Cover for the front electronics of a robot's base, 150 a year. A technician should have it off in a minute.

Origin: floor, axle middle. The lid continues a body that leans inward: 352 wide and reaching 260 ahead of the axle at the top, 440 high, with the front leaning 7.7 degrees and the sides 9.6. The front is bowed to a radius of 630, and its corners are rounded to 46 at the top and 48.6 at the ledge. The fixed deck begins 56.5 ahead of the axle. Below, a ledge at 373, its outer edge rounded to 5, limits the lid's front and sides.

A laser scanner, 50 across, stands up through the top, 192 ahead. Two standoffs with M4 threads end at 437, on the centreline, 75 and 145 ahead. Two floor sensors look out of the front face at 416 high, 8 degrees to each side of the bow's middle; each has a 12 mm port and a 3 mm locating peg 12 below it.

Dark colour. A hand may lean on it.

The shape is a shallow leaning box with a bowed front. Its walls lean by 7.7 and 9.6 degrees, more than a forming tool needs for release, so I vacuum form it from 3 mm dark ABS. At this volume a simple tool suffices.

The top is at 440, so with its 3 mm wall the underside lies right on the standoffs. Two countersunk M4 screws on the centreline hold it, flush; a technician undoes these and unplugs the two sensors.

The apron comes down to 374, 1 above the ledge, and a leaning hand soon brings it down. By itself it finds no safe rest there: its foot reaches 3.2 in from the ledge's edge, but the flat begins 4.2 to 4.4 in, so it would land on the round and could slip off outward as the top sags. So six ABS blocks, 30 long, 15 high and 12 thick at the foot, are glued inside the apron. Their backs are bevelled to its lean, so that their undersides lie level and flush with its lower edge; square blocks would hang 1.6 to 2 below it, more than the gap, and hold the lid up. Two stand at the front and two along each side, the rearmost 10 ahead of the rear edge. They reach 15 in and land on the flat. The rear edge stops at 57, which leaves 0.5 to the deck. A hole of 52 gives the scanner 1 all round, so the lid lifts straight off past it.

After forming, the edges are trimmed, the screw and sensor holes drilled and the blocks glued in.

The model, in CadQuery:

```python
"""Deck lid. The deck's nose with its apron; it lifts off past the scanner."""

import math
import cadquery as cq

COVER = 3  # wall of the ABS covers
CLEAR = {2.5: 2.9, 3: 3.4, 4: 4.5, 5: 5.5, 6: 6.6}
SUNK = 2.24  # ISO 10642 head, in diameters
SIDES = (1, -1)
BASE_X, BASE_Y, BOW_R, CORNER_R = 220, 295, 630, 56  # half width and half length at SHELL_Z, the ends' bow, the corners
DECK_X, DECK_Y, DECK_CORNER_R, DECK_Z = 176, 260, 46, 440
SHELL_Z = 180.5
EDGE_R = 5
STEP_Y = -56
STEP_Z = 373
DECK_GAP = 1
DECK_LID_SCREWS = [(0, -75), (0, -145)]
FAR_POD_ANGLE, FAR_POD_Z = 8, 416  # the floor sensors' ports in the apron: degrees from the bow's middle, and height
POD_PLUGS = [(0, 12), (-12, 3)]
SCANNER_Y = -192
SCANNER_D = 50


def polar(r, angle, at=(0, 0)):
    return at[0] + r * math.cos(math.radians(angle)), at[1] + r * math.sin(math.radians(angle))


def bowed(x, y, bow, corner, z):
    """Straight sides, bowed ends, round corners."""
    rise = math.sqrt((bow - corner) ** 2 - (x - corner) ** 2)  # from the bow's centre to the corner's
    side_y = y - bow + rise  # where the side runs into the corner
    end_x = (x - corner) * bow / (bow - corner)  # where the corner runs into the bow
    end_y = y - bow + rise * bow / (bow - corner)
    return (
        cq.Workplane("XY", origin=(0, 0, z))
        .moveTo(x, -side_y)
        .lineTo(x, side_y)
        .tangentArcPoint((end_x, end_y), relative=False)
        .threePointArc((0, y), (-end_x, end_y))
        .tangentArcPoint((-x, side_y), relative=False)
        .lineTo(-x, -side_y)
        .tangentArcPoint((-end_x, -end_y), relative=False)
        .threePointArc((0, -y), (end_x, -end_y))
        .tangentArcPoint((x, -side_y), relative=False)
        .close()
        .val()
    )


def plan(inset=0, z=SHELL_Z):
    """The base's outline at a height."""
    up = (z - SHELL_Z) / (DECK_Z - SHELL_Z)
    x, y, r = (a + (b - a) * up - inset for a, b in ((BASE_X, DECK_X), (BASE_Y, DECK_Y), (CORNER_R, DECK_CORNER_R)))
    return bowed(x, y, BOW_R - inset, r, z)


def base_cone(wall, bottom, top):
    """The leaning body of the base, a wall's thickness inside the skin."""
    inset = wall * math.hypot(1, (BASE_X - DECK_X) / (DECK_Z - SHELL_Z))
    return cq.Workplane(obj=cq.Solid.makeLoft([plan(inset, z) for z in (bottom, top)]))


def eye_place(angle, z):
    """On the leaning front of the shell or the deck's apron."""
    lean = (BASE_Y - DECK_Y) / (DECK_Z - SHELL_Z)
    x, y = polar(BOW_R, angle - 90, (0, BOW_R - BASE_Y))
    return cq.Plane(
        origin=(x, y + lean * (z - SHELL_Z), z),
        xDir=(*polar(1, angle), 0),
        normal=(*polar(1, angle - 90), lean * math.cos(math.radians(angle))),
    )


FAR_PODS = [eye_place(s * FAR_POD_ANGLE, FAR_POD_Z) for s in SIDES]


def deck_body(wall, bottom):
    return base_cone(wall, bottom, DECK_Z - wall).faces(">Z").edges().fillet(EDGE_R - wall)


APRON_Y, APRON_Z, APRON_R = STEP_Y - DECK_GAP, STEP_Z + DECK_GAP, 7
FOOT_X, FOOT_Y = (a + (b - a) * (APRON_Z - SHELL_Z) / (DECK_Z - SHELL_Z) for a, b in ((BASE_X, DECK_X), (BASE_Y, DECK_Y)))  # half width and half length at the apron's foot
REST = (30, 12, 15)  # blocks glued inside the apron, to land on the ledge's flat: length, thickness at the foot, height
REST_ANGLE, REST_Y = 5, (APRON_Y - 10 - REST[0] / 2, -180)  # the front pair, in degrees from the bow's middle; the two along each side
RESTS = [cq.Location((*polar(BOW_R - COVER, s * REST_ANGLE - 90, (0, BOW_R - FOOT_Y)), APRON_Z), (0, 0, s * REST_ANGLE)) for s in SIDES]
RESTS += [cq.Location((s * (FOOT_X - COVER), y, APRON_Z), (0, 0, 90)) for s in SIDES for y in REST_Y]

# the hollow leaves the blocks standing, with their backs on the leaning wall
hollow = deck_body(COVER, APRON_Z - 5)
block = cq.Workplane("XY").box(REST[0], 2 * REST[1], 2 * REST[2]).val()
for rest in RESTS:
    hollow = hollow.cut(cq.Workplane(obj=block.moved(rest)))

side = (
    cq.Workplane("YZ")
    .moveTo(-BASE_Y, APRON_Z)
    .lineTo(APRON_Y - APRON_R, APRON_Z)
    .tangentArcPoint((APRON_Y, APRON_Z + APRON_R), relative=False)
    .lineTo(APRON_Y, 2 * DECK_Z)
    .lineTo(-BASE_Y, 2 * DECK_Z)
    .close()
    .extrude(BASE_X, both=True)
)

lid = (
    deck_body(0, APRON_Z - 2)
    .cut(hollow)
    .intersect(side)
    .faces(">Z")
    .workplane(origin=(0, 0, DECK_Z))
    .pushPoints([(0, SCANNER_Y)])
    .hole(SCANNER_D + 2, 2 * COVER)
    .pushPoints(DECK_LID_SCREWS)
    .cskHole(CLEAR[4], 2 * SUNK * 2, 90, depth=2 * COVER)
)
for pod in FAR_PODS:
    for y, d in POD_PLUGS:
        lid = lid.cut(cq.Workplane(pod).center(0, y).circle(d / 2).extrude(2 * COVER, both=True))

result = lid
```
